Two flat switches, 16 × 8 × 4.7 mm, must sit deep inside a clamp while their board stays outside at the rear. Measure x from the arm's pivot and depth from the clamp's rear face. The switches' front ends go at x 2.3 and −41.1. They look inward at a steel flag that passes at 11.4 mm depth; their range is 1.5 mm.

The way in is a channel 12.1 mm wide, 5.15 to 11 mm deep, up to x 6.7, and open to the flag in front of x −50. Behind x −46.8 it is open to the rear face. There a case covers it, 26.6 × 31.6 mm inside from x −73.8 forward, narrowed to 13 mm over the front 8 mm; your part closes its underside. The board lies 2.2 mm above the face. A 5.4 mm ferrule on the lead, 2 mm long from x −73.5 forward, has its axis 3 mm above the face. Three 0.6 mm wires run from each switch to the board. All is potted. 1,500 a year, greasy surroundings.

The channel is only 5.85 mm deep, so thickness rules. A 0.8 mm floor plus the 4.7 mm switch makes a blade of 5.5 mm. The switches lie in a trough open toward the flag, so no plastic takes up range and 0.6 mm of air remains.

The blade is 11.7 mm wide at its floor, with side walls of 1.0 to 1.1 mm after draft, and ends at x 3.4. Its trough is 9.4 mm wide; the 8 mm switches lie against one side, so the front one's wires pass the rear one on the other. A small lug stops the rear switch at its place. Behind x −64.5 the floor is open and the wires rise to the board.

On top, a 1.2 mm lid fits the case with 0.1 mm all round, except at its front edge. It carries four posts for the board and a cradle for the ferrule. PBT-GF30 is moulded in one piece, with 0.6° of draft so the narrow blade keeps its walls. With 0.1 mm at the front too, the lid's edge, at x −47.3, would overhang the wall below it by up to 0.16 mm, and with the blade underneath, a mould that only opens and shuts couldn't release it. So that edge is cut flush with the wall, at x −47.46, which leaves 0.26 mm to the case there.

CAD program (build123d, mm):

```python
"""Switch carrier. Closes the case and carries the two switches forward into the clamp.

x is measured from the arm's pivot. z = 0 is the clamp's rear face and z points out of it, so depths are negative."""

from math import asin, cos, degrees, radians, sin, sqrt, tan
from build123d import *

CRANK, LINK, ROD_Y = 17, 15, -19
OPENING, PAST_CENTRE = 105, 1
WEDGE = 0.048
LEAN = degrees(asin((WEDGE - ROD_Y - LINK) / CRANK))  # of the closed crank toward the rod
CRANK_CLOSED = (CRANK * cos(radians(LEAN)), -CRANK * sin(radians(LEAN)))
CRANK_OPEN = (CRANK * cos(radians(LEAN + OPENING)), -CRANK * sin(radians(LEAN + OPENING)))
PIN_OPEN = CRANK_OPEN[0] - sqrt(LINK**2 - (CRANK_OPEN[1] - ROD_Y) ** 2)  # x of the roller pin
PIN_CLOSED = CRANK_CLOSED[0] + LINK * sin(radians(PAST_CENTRE))
STROKE = PIN_CLOSED - PIN_OPEN
SHELL_T = 17
HEAD_TAIL = 24
FLAG_T = 1
FLAG_PAD = 6
TAIL_X = PIN_OPEN - HEAD_TAIL
CASE_X = (-75, -46)
CASE_WALL = 1.2
CASE_R = 0.6
EAR_X = -54
EAR_Y = 7.7
EAR_R = 2.5
LEAD_Z = 3
FERRULE_X, FERRULE_D, FERRULE_L = -73.5, 5.4, 2  # crimped on the lead behind the wall, it takes a pull
LID_T = 1.2
LID_PLAY = 0.1
KEEL_X, KEEL_HALF, KEEL_Z, KEEL_DRAFT = (-73.6, -47.4), 5.9, -10.8, 0.6
FLOOR_Z, TROUGH_HALF, WIRE_WAY_X = (-6.1, -5.3), 4.7, (-71, -64.5)
SWITCH_W = 8
CLOSED_TRIP, OPEN_TRIP = 0.5, 2.5
CLOSED_SWITCH_X = TAIL_X + STROKE + FLAG_PAD - CLOSED_TRIP + SWITCH_W / 2
OPEN_SWITCH_X = TAIL_X - FLAG_T + OPEN_TRIP + SWITCH_W / 2
BLADE_X = CLOSED_SWITCH_X + CASE_WALL
BOARD_Z = 2.2
BOARD_POSTS, BOARD_POST_D = [(-67, -13), (-67, 13), (-57.5, -13), (-57.5, 13)], 2
UP = (Align.CENTER, Align.CENTER, Align.MIN)


def outline(*corners):
    """A face through corners (x, y) or (x, y, radius)."""
    points = [c[:2] for c in corners]
    clockwise = sum(a[0] * b[1] - a[1] * b[0] for a, b in zip(points, points[1:] + points[:1])) < 0
    with BuildSketch() as sketch:
        Polygon(*(points[::-1] if clockwise else points), align=None)
        for x, y, radius in (c for c in corners if len(c) == 3):
            fillet(sketch.vertices().sort_by_distance((x, y, 0))[0], radius)
    return sketch.face()


def oblong(xs, ys, radius=0):
    """A rectangle between two x and two y."""
    return outline(*[(xs[i], ys[j], radius) if radius else (xs[i], ys[j]) for i, j in ((0, 0), (1, 0), (1, 1), (0, 1))])


def mirrored(corners):
    """The corners of one half and of its image in the x axis."""
    return [*corners, *[(c[0], -c[1], *c[2:]) for c in reversed(corners) if c[1]]]


def facing(at, way):
    """The place at a point, with z along a direction."""
    return Plane(origin=at, z_dir=way).location


def case_outline(inset=0.0):
    """The box between its two ears, drawn in by inset."""
    (x0, x1), y, r = CASE_X, SHELL_T - inset, CASE_R
    return outline(*mirrored([(x0 + inset, y, r), (EAR_X - inset, y, r), (EAR_X - inset, EAR_Y - inset, EAR_R + inset), (x1 - inset, EAR_Y - inset, r)]))


def drafted(xs, half, z0, z1, grow):
    """A block from z0 to z1, given at z0, that grows (1) or shrinks (-1) by the keel's draft."""
    more = grow * abs(z1 - z0) * tan(radians(KEEL_DRAFT))
    with BuildPart() as block:
        loft([Pos(0, 0, z0) * oblong(xs, (-half, half)), Pos(0, 0, z1) * oblong((xs[0] - more, xs[1] + more), (-half - more, half + more))], ruled=True)
    return block.part


def keel_block():
    return drafted((KEEL_X[0], BLADE_X), KEEL_HALF, 0, KEEL_Z, -1)


under, over = FLOOR_Z
with BuildPart() as carrier:
    add(keel_block())
    extrude(case_outline(CASE_WALL + LID_PLAY), LID_T)
    # Above the blade, wall and lid end in one drafted face, which the mould's upper half can leave
    add(drafted((KEEL_X[1], BLADE_X + 1), 2 * KEEL_HALF, over, LID_T, 1), mode=Mode.SUBTRACT)
    with Locations(facing((FERRULE_X, 0, LEAD_Z), (1, 0, 0))):  # cradle for the lead's ferrule
        Cylinder(FERRULE_D / 2 + 0.02, 2 * FERRULE_L, mode=Mode.SUBTRACT)
    with Locations(*BOARD_POSTS):
        Cylinder(BOARD_POST_D / 2, BOARD_Z, align=UP)
    add(drafted((KEEL_X[0] + CASE_WALL, KEEL_X[1] - CASE_WALL), TROUGH_HALF, over, LID_T, 1), mode=Mode.SUBTRACT)
    add(drafted((KEEL_X[0] + CASE_WALL, CLOSED_SWITCH_X), TROUGH_HALF, under, KEEL_Z, 1), mode=Mode.SUBTRACT)
    extrude(Pos(0, 0, under) * oblong(WIRE_WAY_X, (-TROUGH_HALF, TROUGH_HALF)), over - under, mode=Mode.SUBTRACT)
    extrude(Pos(0, 0, under) * oblong((OPEN_SWITCH_X, OPEN_SWITCH_X + 1), (-TROUGH_HALF - 0.2, -0.5)), -2)

result = carrier.part
```
